Job: cover the encoder on the back of a robot's arm motor and carry its signal socket.

The datum is the motor's rear face, z away from it, y up. A round boss of 65.9 mm stands 5 mm high there. An O-ring lies round it in a groove from 68 to 73.5 mm in diameter. Four M4 threads sit on an 82 mm circle, at 45°.

The encoder is up to 62 mm wide and reaches z = 36 with its plug. Allow another 10 mm for a loop of lead. The socket screws in from above at z = 32. It has an M16 × 1.5 thread 8 mm long and a 20 mm hexagon that needs a flat seat.

Splashes and dust, IP54. Fitters take the cap off to change encoders, so nothing may be sharp. 600 a year.

Nearly everything here is round, so the cap is turned hollow from 6061 bar. At 600 a year that needs no tool.

The 66 mm bore fits over the boss and clears the encoder. It is 47 mm deep, which leaves 11 mm for the lead. The 94 mm outside covers the O-ring and the screws.

The screws don't need the full height. Four scallops, 11 mm wide, are milled down to a 12 mm foot, so short M4 screws do, and 2.5 mm of wall remains toward the bore. A flat milled 44 mm from the axis seats the socket's hexagon. The wall behind it is 11 mm thick, enough for the whole 8 mm thread.

The end is 4 mm thick with a 3 mm chamfer. Tumbling breaks the milled edges before anodising.

The part in CadQuery (millimetres):

```python
"""Encoder cap."""

import cadquery as cq

CLEAR = {2: 2.4, 3: 3.4, 4: 4.5, 5: 5.5, 6: 6.6, 8: 9, 10: 11, 16: 17.5}
LEAD = 0.5
CAP_D, CAP_L, CAP_EDGE, CAP_FLAT, CAP_FLAT_L = 94, 51, 3, 44, 30
CAP_BORE = 66
CAP_END = 4
CAP_PCD = 82
CAP_FOOT = 12
CAP_SCALLOP = 11
SIGNAL_THREAD = 16
SIGNAL_Z = 32

cap = (
    cq.Workplane("XY")
    .circle(CAP_D / 2)
    .extrude(CAP_L)
    .faces(">Z")
    .edges()
    .chamfer(CAP_EDGE)
    .faces("<Z")
    .workplane()
    .hole(CAP_BORE, CAP_L - CAP_END)
    .faces("<Z")
    .edges(cq.selectors.RadiusNthSelector(0))
    .chamfer(LEAD)
)

scallops = (
    cq.Workplane("XY", origin=(0, 0, CAP_FOOT))
    .polarArray(CAP_PCD / 2 + CAP_SCALLOP / 2, 45, 360, 4)
    .slot2D(2 * CAP_SCALLOP, CAP_SCALLOP)
    .extrude(CAP_L)
)
CAP_SCREWS = (
    cq.Workplane("XY")
    .polarArray(CAP_PCD / 2, 45, 360, 4)
    .circle(CLEAR[4] / 2)
    .extrude(CAP_FOOT)
)
signal = (
    cq.Workplane("XZ", origin=(0, CAP_FLAT, SIGNAL_Z))
    .circle(SIGNAL_THREAD / 2)
    .extrude(CAP_D / 4)
)
flat = cq.Workplane("XY", origin=(0, CAP_FLAT, SIGNAL_Z - CAP_FLAT_L / 2)).box(
    CAP_D, CAP_D, CAP_L, centered=(True, False, False)
)

result = cap.cut(scallops).cut(CAP_SCREWS).cut(signal).cut(flat)
```
